In a three-pole contactor, with an auxiliary contact built as a fourth pole, this part links the magnet's armature to the moving contacts. It travels 5 mm back, and also serves as indicator and hand button. With z from the case's back, at rest: the armature, 15 mm wide, has its front face at z 50.5 and is crossed by a 3 x 20 mm pin at z 48. On poles 10.6 mm apart lie brass bridges, 22 mm long, 1.2 thick and 5.6 wide, necked to 4 mm over the middle 8.8 mm. Their rear faces are at z 65.1, and each carries a spring, 3.6 mm in diameter and 4.4 mm long, which yields 1.5 mm more on closing. The housing has windows of 9 x 9.4 mm at each pole, the middle two joined by a slot about 2.5 mm wide for a web, with its front at z 75, and side guides 9.4 to 9.6 mm apart. The magnet pulls against 17 N of springs. Arcs burn alongside, so V-0 is needed. Production is 200,000 yearly.

The carrier slides for life beside arcs, so it is moulded in PBT-GF30 V0, which hardly swells with moisture. Shoes 9.1 mm wide keep about 0.2 mm of play a side in the guides; the columns, 8.4 x 8.8 mm, have 0.2 to 0.3 mm a side in the windows.

Each column has a cage, 4.5 mm wide and 5.6 high, straight through for the mould. A groove 1 mm deep in its sill makes room for the 5.6 mm bridge to pass on edge. Turned flat, its wide ends can't leave.

Two cheeks, 15.4 mm apart and 2.3 mm thick, take the armature pin in 3.3 mm holes. Behind each hole 1.35 mm is left, which 8.6 N shears at 1.4 N/mm².

A thin shield covers the armature's middle against the arcs. Two buttons on narrow stems stand out in front, to show the position and to be pressed.

CAD program (build123d, mm):

```python
"""Contact carrier."""

from build123d import *

DRAFT, PLAY, WALL, THIN = 0.5, 0.2, 1.7, 1.2
WIDTH = 45
PITCH, BOTH = 10.6, (1, -1)
POLES = [(k - 1.5) * PITCH for k in range(4)]
SHEET = 1.21
STACK = 15
YOKE = 5.5
CORE_Z = 7.5
CORE_H = 17
ARMATURE_H = 21
STROKE, OVERTRAVEL = 5, 1.5
BEAM_Z = CORE_Z + CORE_H + STROKE + ARMATURE_H
PIN_L = 20
PIN_DOWN = 2.5
PIN_PASS = 3.3
EAR_TOP = 36.5
RIB_Z = 53.5
FRONT = 75
HOOK_Z = 79.5
STRIP_Z = 60
TIP_T = 0.8
PIP_D = 2.2
PIP_H = 0.6
SILL = STRIP_Z + 2 * TIP_T + STROKE - OVERTRAVEL
CONTACT_SPRING = (0.35, 3.6, 4, 5.8, 4.4)
ROOF = SILL + SHEET + CONTACT_SPRING[4]
COLUMN_W, COLUMN_H, BUTTON_W, BUTTON_T, CAGE_W, WEB, WEB_Z = 8.4, 8.8, 6.2, 2.5, 4.5, 2, 73
SHOE_X, SHOE_H, SHIELD_H = 20.4, 9.1, 30
CUT = Mode.SUBTRACT
MIDDLE = [(0, 0)]


def drafted(w, h, length, r=0, taper=DRAFT):
    """A prism along z that narrows away from its foot; round if h is None."""
    with BuildPart(mode=Mode.PRIVATE) as prism:
        with BuildSketch():
            Circle(w / 2) if h is None else RectangleRounded(w, h, r) if r else Rectangle(w, h)
        extrude(amount=length)
        if taper:
            draft(prism.faces().filter_by(Axis.Z, reverse=True), Plane.XY, taper)
    return prism.part


def boss(spots, w, h, z0, z1, mode=Mode.ADD, r=0, taper=DRAFT):
    """A boss or pocket of w x h at each spot, drafted from z0 to z1."""
    prism = drafted(w, h, abs(z1 - z0), r, taper)
    with Locations(*[(x, y, z0) for x, y in spots]):
        add(prism, rotation=(180 * (z1 < z0), 0, 0), mode=mode)


def bay(xs, w, z0, z1, y, ends=BOTH, mode=CUT, r=0, taper=DRAFT):
    """A recess, w wide from z0 to z1, at each x: it runs in from the ends as far as y."""
    prism = drafted(w, z1 - z0, EAR_TOP - y, taper=taper)
    if r:
        prism = prism.fillet(r, prism.edges().group_by(Axis.Z)[-1].filter_by(Axis.Y))
    with Locations(*[Location((x, s * EAR_TOP, (z0 + z1) / 2), (90 * s, 0, 0)) for x in xs for s in ends]):
        add(prism, mode=mode)


half, cheek, low = POLES[3] + COLUMN_W / 2, STACK / 2 + PLAY, BEAM_Z - YOKE
# Beam, cheeks for the armature, and columns: from x to x, from z to z, and the size along y
spans = [(-half, half, BEAM_Z, RIB_Z, COLUMN_H), (cheek, PIN_L / 2, low, RIB_Z, COLUMN_H),
         *[(x - COLUMN_W / 2, x + COLUMN_W / 2, BEAM_Z, FRONT, COLUMN_H) for x in POLES[2:]],
         # The buttons stand on narrow stems, which leave room for the drive hook of an add-on block
         (POLES[2], POLES[2] + BUTTON_W / 2, WEB_Z, HOOK_Z - 1, COLUMN_H),
         # Shoes run in the guides and drive an interlock; a shield lies between the arcs and the armature
         (half - WALL, SHOE_X, low, RIB_Z, SHOE_H), (-PITCH, PITCH, BEAM_Z + 0.5, BEAM_Z + 2, SHIELD_H)]
button = drafted(BUTTON_W, BUTTON_T, COLUMN_H / 2, r=0.5)
button = button.fillet(0.3, button.edges().group_by(Axis.Z)[-1])
with BuildPart() as carrier:
    for x0, x1, z0, z1, h in spans:
        prism = drafted(x1 - x0, z1 - z0, h / 2)
        with Locations(*[Location((sx * (x0 + x1) / 2, 0, (z0 + z1) / 2), (90 * sy, 0, 0)) for sx in BOTH for sy in BOTH]):
            add(prism)
    with Locations(*[Location((x, 0, HOOK_Z - BUTTON_T / 2), (90 * s, 0, 0)) for x in POLES[1:3] for s in BOTH]):
        add(button)
    boss(MIDDLE, 3, WEB, BEAM_Z + 1, WEB_Z, taper=0)
    # A cage for each bridge, with a pip for its spring and a groove that lets it in on edge; the columns are cored
    bay(POLES, CAGE_W, SILL, ROOF, 0, taper=0)
    bay(POLES, SHEET + 2 * PLAY, SILL - 1, SILL, 0, taper=0)
    for z0, z1 in (RIB_Z - 1, SILL - 2), (ROOF + 1, FRONT - 1):
        bay(POLES, CAGE_W + THIN, z0, z1, WEB / 2)
    boss([(x, 0) for x in POLES], PIP_D + 0.4, None, ROOF, ROOF - PIP_H)
    with Locations(Location((0, 0, BEAM_Z - PIN_DOWN), (0, 90, 0))):
        Cylinder(PIN_PASS / 2, WIDTH, mode=CUT)

result = carrier.part
```
